- Pulls cooling air out of an alternator's front windows and throws it outward.
- Datum: the face that rests on the pulley's hub, z = 0; z runs toward the alternator.
- It is clamped between the pulley's hub, 32 mm across, and a 28 mm spacer, on a 17 mm shaft.
- The rounded end of a 5 mm wide key stands 2 mm out of the shaft and reaches z 1.
- The pulley's rim, 83 mm across, ends at z −4.
- The housing's face is at z 18, and its air opening narrows to radius 46.5.
- Speed up to 6,000 rpm, in dusty, wet air.
- 20,000 needed yearly.

One piece of 1.2 mm DC01 does the job: a progressive die cuts the outline and folds up eleven blades, and zinc plating follows.

The blades stand 13.5 mm high, which leaves 4.5 mm to the housing. They reach 107 mm across, past the narrowest part of the air opening, and throw the air out at the rim. The inside bend radius equals the sheet's thickness.

At 6,000 rpm a blade is pushed outward with 7,850 × 0.0012 × 0.036 × 628² = 134 kPa. Over a 12.9 mm arm that bends its root with 11 N mm per mm of width, or 46 MPa. The tooth that joins it to the disc is narrower and sees somewhat more, which mild steel still holds.

The keyway only clears the key's rounded end; the clamping between hub and spacer drives the fan. Each blade has a small pressed dimple above the bend.

The model, in build123d:

```python
"""Fan."""

from build123d import *

FRONT_BEARING = (17, 40, 12, 24.4)
KEY_W = 5
KEY_IN_HUB = 2.3
FAN_T = 1.2
FAN_BEND = 1.2
BLADES = 11
BLADE_H = 13.5
BLADE_X, BLADE_TIP, BLADE_HEEL, BLADE_TOP = 36.5, -39, -17, -21.5  # a blade's outer face, and its ends along Y
TOOTH_TIP_X, TOOTH_ROOT, RELIEF_X = 31, (23.5, -28.5), 32.5
DIMPLE_Y, DIMPLE_Z, DIMPLE_D, DIMPLE_H = -26, 6, 3, 0.7  # stands clear of the bend
UP = (Align.CENTER, Align.CENTER, Align.MIN)


def outline(points, plane=Plane.XY):
    """A face through (u, v) corners; (u, v, radius) is a rounded one."""
    with BuildSketch(plane) as face:
        with BuildLine():
            Polyline([p[:2] for p in points], close=True)
        make_face()
        for u, v, radius in (p for p in points if len(p) == 3):
            fillet(face.vertices().sort_by_distance((u, v, 0))[0], radius)
    return face.sketch


def keyed_bore(d=FRONT_BEARING[0]):
    with BuildSketch() as bore:
        Circle(d / 2)
        Rectangle(d / 2 + KEY_IN_HUB, KEY_W, align=(Align.MIN, Align.CENTER))
    return bore.sketch


BEND_X = BLADE_X - FAN_T - FAN_BEND

tooth = [TOOTH_ROOT, (TOOTH_TIP_X, BLADE_TIP), (BEND_X, BLADE_TIP), (BEND_X, BLADE_HEEL), (RELIEF_X, BLADE_HEEL)]
bend_top = FAN_T + FAN_BEND
with BuildPart() as blade:
    with BuildSketch(Plane.YZ.offset(BEND_X)):
        add(outline([(BLADE_TIP, 0), (BLADE_HEEL, 0), (BLADE_HEEL, FAN_T), (BLADE_TIP, FAN_T)]))
    revolve(axis=Axis((BEND_X, 0, bend_top), (0, -1, 0)), revolution_arc=90)
    with BuildSketch(Plane.YZ.offset(BLADE_X - FAN_T)):
        add(outline([(BLADE_TIP, bend_top), (BLADE_HEEL, bend_top), (BLADE_TOP, BLADE_H, 1), (BLADE_TIP, BLADE_H, 1)]))
    extrude(amount=FAN_T)
    for x, mode in ((BLADE_X - FAN_T, Mode.ADD), (BLADE_X, Mode.SUBTRACT)):
        with Locations(Location((x, DIMPLE_Y, DIMPLE_Z), (0, -90, 0))):
            Cone(DIMPLE_D / 2 + DIMPLE_H, DIMPLE_D / 2, DIMPLE_H, align=UP, mode=mode)
with BuildPart() as fan:
    with BuildSketch() as disc:
        add(outline([tuple(Vector(p).rotate(Axis.Z, k * 360 / BLADES))[:2] for k in range(BLADES) for p in tooth]))
        fillet([v for v in disc.vertices() if Vector(v).length < Vector(BEND_X, BLADE_HEEL).length - 0.1], 1)
        add(keyed_bore(), mode=Mode.SUBTRACT)
    extrude(amount=FAN_T)
    with PolarLocations(0, BLADES):
        add(blade.part)

result = fan.part
```
